The last link of a robot's wrist carries the drive of the tool flange and tilts ±125° about the y axis. The origin is the wrist centre; x points to the tool.

Neighbours:
- Tilt reducer: face at y = -95, flange 246, body 200 reaching 25 inward, twelve M8 on 222.
- Flange reducer: face at x = 160, flange 190, body 150 reaching 10 inward, twelve M8 on 171.
- Gear case: face at y = 92, centred on x = 110, spigot 62 × 12, four M8 on 78. It also supports this side of the tilt axis.
- Fixed barrel inside, along y: 122 in diameter from y = -36 to 90, and 150 from -66 to -36.
- Fixed neck behind the barrel, along -x: 102 in diameter to x = -52, 94 from -70 to -144, then flaring to a 200 flange at -188. At full tilt the fork comes close to it.
- Mitre gears, 54 across, meeting at x = 110 in their own oil.

The load is 210 kg, 215 mm from the tilt axis. Peaks are 3.4 kN m in tilt and 1.8 kN m at the flange. Screws are class 12.9. 120 a year.

Three machined faces have to be joined by a hollow body that curves round a barrel. At 120 a year that is a sand casting, in ductile iron because the peaks are shock loads.

A 248 ring carries the tilt reducer, and a 190 flange the other. The body between them is scooped out to 128 round the barrel, which leaves 3 mm a side. The gears have a 62 mm chamber. At its mouth 15 mm of iron separates it from the scoop. Below that the body tapers to clear the neck at full tilt and ends at x = 74, which leaves a wall of only 5 mm. That is about the least for a sand casting in ductile iron, so the core has to sit true. The side toward the gear case has no ring of its own: the case is the second cheek, so the fork can slide on from the front.

Twelve M8 at about 24 kN each hold 12 × 24 × 0.15 × 0.111 = 4.8 kN m by friction, above the 3.4 peak. The seats are milled to 200, 150 and 62. Two M8 ports serve to fill and drain the oil, and the sides slope from the middle plane to leave the mould.

The model, in CadQuery:

```python
"""Wrist fork."""

import math
import cadquery as cq

M8, M8_PITCH = 8, 1.25
M8_CORE = M8 - M8_PITCH
LEAD = 0.6  # lead-in chamfer
HEAVY_EDGE = 1
DRAFT = 1.5


def outline(corners, plane="XY", origin=(0, 0, 0)):
    """A closed sketch through corners (u, v); a third number rounds that corner."""
    points, runs = [cq.Vector(c[0], c[1]) for c in corners], []
    for k, corner in enumerate(corners):
        p = points[k]
        if len(corner) < 3:
            runs.append([p])
            continue
        size = corner[2]
        a, b = (points[k - 1] - p).normalized(), (points[(k + 1) % len(points)] - p).normalized()
        half = a.getAngle(b) / 2
        leg = size / math.tan(half)
        runs.append([p + a * leg, p + (a + b).normalized() * (size / math.sin(half) - size), p + b * leg])
    sketch = cq.Workplane(plane, origin=origin).moveTo(runs[0][0].x, runs[0][0].y)
    for k, run in enumerate(runs):
        if k:
            sketch = sketch.lineTo(run[0].x, run[0].y)
        if len(run) == 3:
            sketch = sketch.threePointArc((run[1].x, run[1].y), (run[2].x, run[2].y))
    return sketch.close()


def spin(profile, plane="XY", origin=(0, 0, 0)):
    """Revolves corners (radius, height along the axis) about the plane's vertical axis."""
    return outline(profile, plane, origin).revolve(360, (0, 0, 0), (0, 1, 0))


def seat(diameter, mouth, floor, plane="XY", origin=(0, 0, 0)):
    """A bore with a lead-in chamfer at its mouth."""
    r, inward = diameter / 2, math.copysign(LEAD, floor - mouth)
    return spin([(0, mouth), (r + LEAD, mouth), (r, mouth + inward), (r, floor), (0, floor)], plane, origin)


def drill(spots, profile):
    """Revolved tools that enter the metal at spots, against the normal of their workplane."""
    tool = spin(profile, "XZ").val()
    return spots.eachpoint(lambda loc: tool.moved(loc), True)


def tapped(depth):
    """Profile of a blind M8 thread, with the run-out and the tip of the drill's hole."""
    deep = depth + 2.5 * M8_PITCH
    return [(0, 0), (M8 / 2, 0), (M8 / 2, -depth), (M8_CORE / 2, -depth), (M8_CORE / 2, -deep), (0, -deep - 0.3 * M8_CORE)]


def section(x, y0, y1, half, corner):
    """Rounded section whose sides are crowned for draft from the middle plane."""
    crown = half * math.tan(math.radians(2 * DRAFT))
    corners = [(y0, 0, half), (y0 + crown, -half, corner), (y1 - crown, -half, corner), (y1, 0, half), (y1 - crown, half, corner), (y0 + crown, half, corner)]
    return outline(corners, "YZ", (x, 0, 0)).val()


J5_BODY_D, J5_BOLT_CIRCLE = 200, 222
J6_BODY_D, J6_BOLT_CIRCLE = 150, 171
J5_FACE = -95
J6_FACE, CASE_FACE = 160, 92
GEAR_MODULE, GEAR_TEETH = 2, 55
LAY_X = GEAR_MODULE * GEAR_TEETH
LAY_AXIS = (LAY_X, 0, 0)
FORK_RING_R = 124
FORK_RING = [(0, J5_FACE), (FORK_RING_R, J5_FACE), (FORK_RING_R, -55, 6), (0, -52)]
FORK_ROWS = [(74, -84, 80, 12, 8), (108, -92, 86, 58, 30), (140, -90, 88, 86, 74)]  # x, y from, to, half height, corner
FORK_FLANGE = [(0, 132), (84, 132), (95, 140, 4), (95, J6_FACE - HEAVY_EDGE), (95 - HEAVY_EDGE, J6_FACE), (0, J6_FACE)]
FORK_CLEARANCE = [(0, J5_FACE - 10), (96, J5_FACE - 10), (96, -68), (84, -68), (84, -62), (78, -56), (78, -22), (64, -20), (64, CASE_FACE + 10), (0, CASE_FACE + 10)]
LAY_PILOT = 62
CASE_SCREW_CIRCLE = 78

# Skin
arm = cq.Solid.makeLoft([section(*row) for row in FORK_ROWS])
ring = spin(FORK_RING).val()


def where_they_meet(edge):
    middle = cq.Vertex.makeVertex(*edge.positionAt(0.5).toTuple())
    return middle.distance(arm) < 0.01 and middle.distance(ring) < 0.01


def outer_rim(edge):
    """The ring's edge at the J5 face, and the flange's edge where its heavy chamfer starts."""
    centre = edge.Center()
    return centre.y < J5_FACE + 0.01 or abs(centre.x - (J6_FACE - HEAVY_EDGE)) < 0.01


fork = cq.Workplane(obj=arm).union(cq.Workplane(obj=ring))
fork = fork.edges().filter(where_they_meet).fillet(3)
fork = (
    fork.union(spin(FORK_FLANGE, "ZX"))
    .union(spin([(0, 56), (48, 56), (56, 66, 8), (56, CASE_FACE), (0, CASE_FACE)], origin=LAY_AXIS))
    .cut(cq.Workplane("XY").box(40, 200, 200, centered=(False, True, True)).translate((J6_FACE, 0, 0)))
    .cut(cq.Workplane("XY").box(100, 8, 200, centered=(False, False, True)).translate((100, CASE_FACE, 0)))
)
fork = fork.edges().filter(outer_rim).chamfer(LEAD)

# Room
room = (
    spin(FORK_CLEARANCE)
    .union(spin([(0, -6), (31, -6, 10), (31, 52), (28, 56), (28, CASE_FACE + 10), (0, CASE_FACE + 10)], origin=LAY_AXIS))
    .union(spin([(0, 112), (34, 112, 8), (50, 146), (71, 146), (71, J6_FACE + 10), (0, J6_FACE + 10)], "ZX"))
)
fork = (
    fork.cut(room)
    .cut(seat(J5_BODY_D, J5_FACE, -68))
    .cut(seat(J6_BODY_D, J6_FACE, J6_FACE - 12, "ZX"))
    .cut(seat(LAY_PILOT, CASE_FACE, CASE_FACE - 14, origin=LAY_AXIS))
)

# Tapped holes
j5_spots = cq.Workplane("XZ", origin=(0, J5_FACE, 0)).polarArray(J5_BOLT_CIRCLE / 2, 15, 360, 12)
j6_spots = cq.Workplane("YZ", origin=(J6_FACE, 0, 0)).polarArray(J6_BOLT_CIRCLE / 2, 15, 360, 12)
case_spots = cq.Workplane("ZX", origin=(LAY_X, CASE_FACE, 0)).polarArray(CASE_SCREW_CIRCLE / 2, 45, 360, 4)
# the tap drill runs out through the ring
ring_hole = [(0, 0), (M8 / 2, 0), (M8 / 2, -17), (M8_CORE / 2, -17), (M8_CORE / 2, -42), (0, -42)]
fork = fork.cut(drill(j5_spots, ring_hole)).cut(drill(j6_spots, tapped(14))).cut(drill(case_spots, tapped(17)))
for a in (150, 270):
    out = cq.Vector(0, math.cos(math.radians(a)), math.sin(math.radians(a)))
    port = cq.Workplane(cq.Plane(cq.Vector(148, 0, 0) + out * 95, cq.Vector(1, 0, 0), out))
    fork = fork.cut(drill(port.pushPoints([(0, 0)]), tapped(27)))

# countersunk where they stay open, but for the two at x = 78.5, which are deburred by hand
exit_spots = cq.Workplane("ZX", origin=(0, -54.5, 0)).polarArray(J5_BOLT_CIRCLE / 2, 165, 210, 8)
fork = fork.cut(drill(exit_spots, [(0, 0), (M8_CORE / 2 + LEAD, 0), (M8_CORE / 2, -LEAD), (M8_CORE / 2, -1), (0, -1)]))

result = fork
```
